A robot's camera arm extends in two stages, and this is the moving piece between them. Take x from the inner pair of lower guide blocks, positive toward the arm's tip, and y from the slide's middle line.

- Below: four MGN12C blocks at x 0 and 76, y ±33, each with M3 threads on 15 × 20 mm. A ball nut's block has two M4 threads at x 44, y ±14.
- Above: two MGN12 rails, 370 mm long, from x −29 to 341 at y ±33. Their blocks pass 3 mm above the rails' seat. Rubber buffers with M4 studs stand on the middle line at x 13 and 299. The outer stage's stop, 30 mm wide, runs between them, 5 mm above the rails' seat.
- On the left side, looking toward the tip: two 50 mm rope sheaves, 10 mm thick, with the rope 55 mm from the middle line. Their M5 screws are at x −14 and 324, 5 mm above the lower blocks.

At full stretch the outer stage and its 1 kg payload bring about 12 N m to the outer lower blocks. Ten a year.

Everything bolts to one flat plate, so that is what I mill: aluminium 6061-T6, 378 × 100 × 10 mm, anodised, in two set-ups.

The 100 mm width puts its edge where the sheaves' inner faces run. The 10 mm thickness centres the M5 edge threads at the asked height, with 2.5 mm of metal above and below. They are 11.5 mm deep and stop short of the rail screws.

The screws into the lower blocks are sunk 3 mm, because the upper blocks pass only 3 mm above the plate. Each rail gets M3 threads at every second hole, eight to a rail.

Five 34 mm holes along the middle save 0.12 kg. At the weakest section, hole and screw seats leave about 40 mm of width: 12 N m / (40 × 10²/6 mm³) = 18 MPa.

The model, in FreeCAD:

```python
"""Carriage, in the arm's own coordinates: X runs toward the arm's root, so that the brief's x is -180 - X.
The slide's middle line lies at Y = -68, and Z = 0 is the face that rests on the lower blocks."""

import FreeCAD as App
import Part
from FreeCAD import Vector

SLIDE_Y, RAIL_SPAN, STROKE = -68, 66, 250
RAIL_PITCH = 25
GUIDE_HOLES = (15, 20)
CARRIAGE_RAIL_L = 370
CARRIAGE_T = 10
CARRIAGE_X = (-525, -147)
CARRIAGE_W = 100
LOWER_BLOCKS = (-256, -180)
UPPER_BLOCKS = (-490, -432)
SHEAVE_X = (-502, -168)
SHEAVE_THROW = 2
NUT_X, NUT_BLOCK, BUFFER, BEAM_STOP = -236, (40, 36, 24), (16, 11), (20, 30, 8)
BEAM_STOP_X = sum(UPPER_BLOCKS) / 2
BEAM_BUFFER_X = (BEAM_STOP_X - (BEAM_STOP[0] + BUFFER[0]) / 2, BEAM_STOP_X + STROKE + (BEAM_STOP[0] + BUFFER[0]) / 2)
PITCH = {3: 0.5, 4: 0.7, 5: 0.8, 6: 1, 8: 1.25, 10: 1.5}
CLEAR = {3: 3.4, 4: 4.5, 5: 5.5, 6: 6.6, 8: 9}
DOWN = Vector(0, 0, -1)
SIDES = (1, -1)


def grid(x, y, at=(0, 0)):
    return [(at[0] + i * x / 2, at[1] + j * y / 2) for i in (SIDES if x else (0,)) for j in (SIDES if y else (0,))]


def on_top(points):
    return [Vector(x, y, CARRIAGE_T) for x, y in points]


def drill(shape, places, d, depth, way=DOWN):
    return shape.cut([Part.makeCylinder(d / 2, depth, p, way) for p in places])


def tap(shape, places, d, depth, way=DOWN, blind=False):
    shape = drill(shape, places, d, depth, way)
    if blind:
        shape = drill(shape, places, round(d - PITCH[d], 1), depth + 2 * PITCH[d], way)
    return shape


RAIL_YS = [SLIDE_Y - RAIL_SPAN / 2, SLIDE_Y + RAIL_SPAN / 2]
SHEAVE_SCREW_X = (SHEAVE_X[0] - SHEAVE_THROW, SHEAVE_X[1] + SHEAVE_THROW)  # each sheave runs on an eccentric, whose screw lies 2 mm outside the sheave's centre; turning it tightens the rope
CARRIAGE_RAIL_X = CARRIAGE_X[0] + 4
NUT_SCREWS = grid(0, 28, (NUT_X + NUT_BLOCK[2] / 2, SLIDE_Y))


def rail_holes(length, start=0, every=1):
    return [start + x for x in range(10, length, RAIL_PITCH * every)]


def block_holes(xs):
    return [p for x in xs for y in RAIL_YS for p in grid(*GUIDE_HOLES, (x, y))]


part = Part.makeBox(CARRIAGE_X[1] - CARRIAGE_X[0], CARRIAGE_W, CARRIAGE_T, Vector(CARRIAGE_X[0], SLIDE_Y - CARRIAGE_W / 2, 0))
part = part.makeFillet(3, [e for e in part.Edges if e.BoundBox.ZLength > CARRIAGE_T / 2])
part = drill(part, on_top([(x, SLIDE_Y) for x in range(-445, -260, 45)]), 34, CARRIAGE_T)
part = tap(part, on_top([(x, SLIDE_Y) for x in BEAM_BUFFER_X]), 4, CARRIAGE_T)
part = drill(part, on_top(block_holes(LOWER_BLOCKS)), CLEAR[3], CARRIAGE_T)
part = drill(part, on_top(block_holes(LOWER_BLOCKS)), 6.5, 3)
part = drill(part, on_top(NUT_SCREWS), CLEAR[4], CARRIAGE_T)
part = tap(part, on_top([(x, y) for x in rail_holes(CARRIAGE_RAIL_L, CARRIAGE_RAIL_X, 2) for y in RAIL_YS]), 3, CARRIAGE_T)
part = tap(part, [Vector(x, SLIDE_Y - CARRIAGE_W / 2, CARRIAGE_T / 2) for x in SHEAVE_SCREW_X], 5, 11.5, Vector(0, 1, 0), blind=True)

result = part
Part.show(result)
```
